This panel is the operator's face of a control cabinet and the roof behind it. Datums: the base's front end, the floor and the cabinet's centreline.

The cabinet is 360 mm wide, its front corners cut 26 × 45°. The panel's outer face starts 895 high at 2, slopes back to 1,268 high at 215, then runs level to a gasketed seam at 716, with 4 mm flanges welded underneath. The front and side walls end against the panel's underside, 2 mm beneath that face, and are welded to it.

It carries:
- a touchscreen: bezel 280 × 262, cutout 246 × 228, four M4 on 264 × 246;
- five controls in 22.3 mm holes. Key switch and emergency stop (40 mm head) are twisted, and need a keyway 3.2 wide, 24.1 over the hole;
- two lifting lugs on the roof, 155 each side at 245, for 60 kg together.

A 240 mm round plate centred at 808 passes the roof with 2 mm clearance; a rubber ring on the plate covers the gap, and its lip runs on the roof. We build 120 a year. The panel is wiped damp.

Slope and roof can be one sheet with one bend, which leaves no joint above the screen for water to enter. I take 2 mm DC01, cut every opening by laser while it is flat, then fold it by 60° at an inside radius of 2 mm. It is powder-coated only after the walls, flanges and lugs are welded on, as welding would burn the coat.

The screen's centre lies 254 mm up the slope, about 1,115 mm above the floor. The controls sit below it in one row, 67 mm up the slope, so a hand on a button doesn't cover the display. Their 61 mm pitch leaves room for fingers round the stop's 40 mm head.

The two twisted controls are the outer two on the left. Each has its keyway at the top of the hole, so the panel takes the twist and not the nut.

At the seam, a 122 mm radius bites 30 mm into the rear edge to clear the round plate. The two front corners are trimmed to meet the cut corners of the cabinet.

The part in CadQuery (millimetres):

```python
"""Console top."""

import math
import cadquery as cq

BASE_Y = 808
CLEAR = {3: 3.4, 4: 4.5, 5: 5.5, 6: 6.6, 8: 9, 12: 13.5, 16: 17.5}
FOOT_FLANGE_D = 240
SHEET = 2
CAB_W = 360
CAB_FRONT = 2
CAB_SEAM = 716
CAB_CORNER = 26
CAB_TOP = 1268
CREASE_Z = 895
SLOPE_TOP_Y = 215
SLOPE = math.atan2(CAB_TOP - CREASE_Z, SLOPE_TOP_Y - CAB_FRONT)  # radians
ROOF_PLAY = 2
SCREEN_AT = 254
SCREEN_CUT = (246, 228)
SCREEN_SCREWS = (264, 246)
BUTTON_AT, BUTTON_PITCH, PANEL_HOLE = 67, 61, 22.3
PANEL_KEYWAY = (3.2, 24.1)

CONSOLE = cq.Plane(
    origin=(0, CAB_FRONT, CREASE_Z),
    xDir=(1, 0, 0),
    normal=(0, -math.sin(SLOPE), math.cos(SLOPE)),
)
HALF = CAB_W / 2
FLAT_HALF = CAB_W / 2 - CAB_CORNER
BUTTON_XS = [k * BUTTON_PITCH for k in range(-2, 3)]

run = CAB_CORNER / math.cos(SLOPE)

# bent sheet: the outer face runs through the first three points
outer_bend = (SLOPE_TOP_Y, CAB_TOP)
inner_bend = (SLOPE_TOP_Y + SHEET * math.tan(SLOPE / 2), CAB_TOP - SHEET)
top = (
    cq.Workplane("YZ", origin=(-HALF, 0, 0))
    .polyline([
        (CAB_SEAM, CAB_TOP),
        outer_bend,
        (CAB_FRONT, CREASE_Z),
        (CAB_FRONT + SHEET * math.sin(SLOPE), CREASE_Z - SHEET * math.cos(SLOPE)),
        inner_bend,
        (CAB_SEAM, CAB_TOP - SHEET),
    ])
    .close()
    .extrude(CAB_W)
)
for bend, radius in ((outer_bend, 2 * SHEET), (inner_bend, SHEET)):
    top = top.edges(cq.selectors.NearestToPointSelector((0, *bend))).fillet(radius)

# front corners
for side in (-1, 1):
    corner = (
        cq.Workplane(CONSOLE)
        .polyline([(side * FLAT_HALF, 0), (side * HALF, 0), (side * HALF, run)])
        .close()
        .extrude(2 * SHEET, both=True)
    )
    top = top.cut(corner)

# screen
screen = (
    cq.Workplane(CONSOLE)
    .center(0, SCREEN_AT)
    .placeSketch(cq.Sketch().rect(*SCREEN_CUT).vertices().fillet(3))
    .extrude(2 * SHEET, both=True)
)
screws = (
    cq.Workplane(CONSOLE)
    .center(0, SCREEN_AT)
    .rarray(*SCREEN_SCREWS, 2, 2)
    .circle(CLEAR[4] / 2)
    .extrude(2 * SHEET, both=True)
)

# buttons
buttons = (
    cq.Workplane(CONSOLE)
    .pushPoints([(x, BUTTON_AT) for x in BUTTON_XS])
    .circle(PANEL_HOLE / 2)
    .extrude(2 * SHEET, both=True)
)
# keyways for the key switch and the emergency stop
keyway_h = PANEL_KEYWAY[1] - PANEL_HOLE / 2
keyways = (
    cq.Workplane(CONSOLE)
    .pushPoints([(x, BUTTON_AT + keyway_h / 2) for x in BUTTON_XS[:2]])
    .rect(PANEL_KEYWAY[0], keyway_h)
    .extrude(2 * SHEET, both=True)
)

# roof cutout round the foot flange
flange = (
    cq.Workplane("XY", origin=(0, BASE_Y, CAB_TOP))
    .circle(FOOT_FLANGE_D / 2 + ROOF_PLAY)
    .extrude(-2 * SHEET)
)

result = top.cut(screen).cut(screws).cut(buttons).cut(keyways).cut(flange)
```
